A toy robot turns its body by a motor and must then keep its heading with the power off. This part is the first stage of that drive.

- Motor shaft: 2 mm steel, knurled to 2.2 mm, reaching 9 mm from the motor's face. A boss takes the first 1.6 mm.
- Mate: a nylon wheel with 20 straight teeth, module 0.5, 3.5 mm wide. Its axis crosses the shaft at a right angle, 7.55 mm away and 6.3 mm from the motor's face.
- Reduction: 20:1.
- Way in: on its motor, through a 6.35 mm hole in the gearbox's wall.
- Load: a clutch further on limits the wheel to 16 mN m, also when a child twists the robot.
- Speed: 9,400 rpm, both ways, greased.
- Pressed on by hand; 100,000 a year.

A 20:1 step on 20 teeth means a single-start worm. It also has to lock. With a pitch diameter of 5 mm and a lead of 1.57 mm, the lead angle is atan(1.57 / 15.7) = 5.7 degrees. The wheel can't drive that back as long as friction stays above about 0.1. Greased acetal on nylon can fall to about 0.05, so the thread alone does not surely lock. At 0.05, about half of 16 / 20 = 0.8 mN m reaches the motor's shaft, and only the motor's magnets and brushes hold those 0.4 mN m. Greased samples must be twisted up to the clutch's limit with the power off before the mould is cut. If the shaft turns, the pitch diameter must grow to 10 mm, which locks down to about 0.05 but takes centres of 10.05 mm and a wider hole in the gearbox's wall.

The 5 mm pitch diameter fits the 7.55 mm centres: 2.5 + 5 + 0.05 mm of play. The thread is 5.9 mm over its crests and 3.8 mm at its root, which leaves 0.9 mm of wall over the shaft.

It is 8 mm long. Set 2 mm from the motor's face, it has the wheel's axis near its middle, and 7 mm of it grip the shaft. The clutch's limit makes an axial force of 16 / 5 = 3.2 N, which the 1.96 mm bore and the knurl hold.

The material is acetal, which slides well on nylon. It is injection moulded in a split cavity, and the bore's pin draws out first.

CAD program (CadQuery, mm):

```python
"""Worm. One start, right-handed; a groove lies on +x at z = 0, the end toward the motor, 2 mm from the motor's face."""

import math
import cadquery as cq

TIGHT = 0.04  # on the diameter, in press fits
MODULE = 0.5
WORM_D = 5
WORM_L = 8
MOTOR_SHAFT_D = 2


def slope(angle):
    return math.tan(math.radians(angle))


def mirrored(points):
    """Points on one side of the first axis, followed by their images on the other."""
    return points + [(u, -v) for u, v in points[::-1] if v]


lead, tip, root = math.pi * MODULE, WORM_D / 2 + 0.9 * MODULE, WORM_D / 2 - 1.2 * MODULE
half = lambda r: lead / 4 + (r - WORM_D / 2) * slope(20)
groove = cq.Workplane("XZ").polyline(mirrored([(root, half(root)), (tip + 0.1, half(tip + 0.1))])).close()
turn = groove.sweep(cq.Wire.makeHelix(lead, lead, WORM_D / 2), isFrenet=True, combine=False, clean=False)

worm = (
    cq.Workplane("XY")
    .cylinder(WORM_L, tip, centered=(True, True, False))
    .rotate((0, 0, 0), (0, 0, 1), 40)
)
for k in range(-1, 6):
    worm = worm.cut(turn.translate((0, 0, k * lead)), clean=False)
worm = worm.cut(cq.Workplane("XY").circle((MOTOR_SHAFT_D - TIGHT) / 2).extrude(WORM_L))

result = worm
```
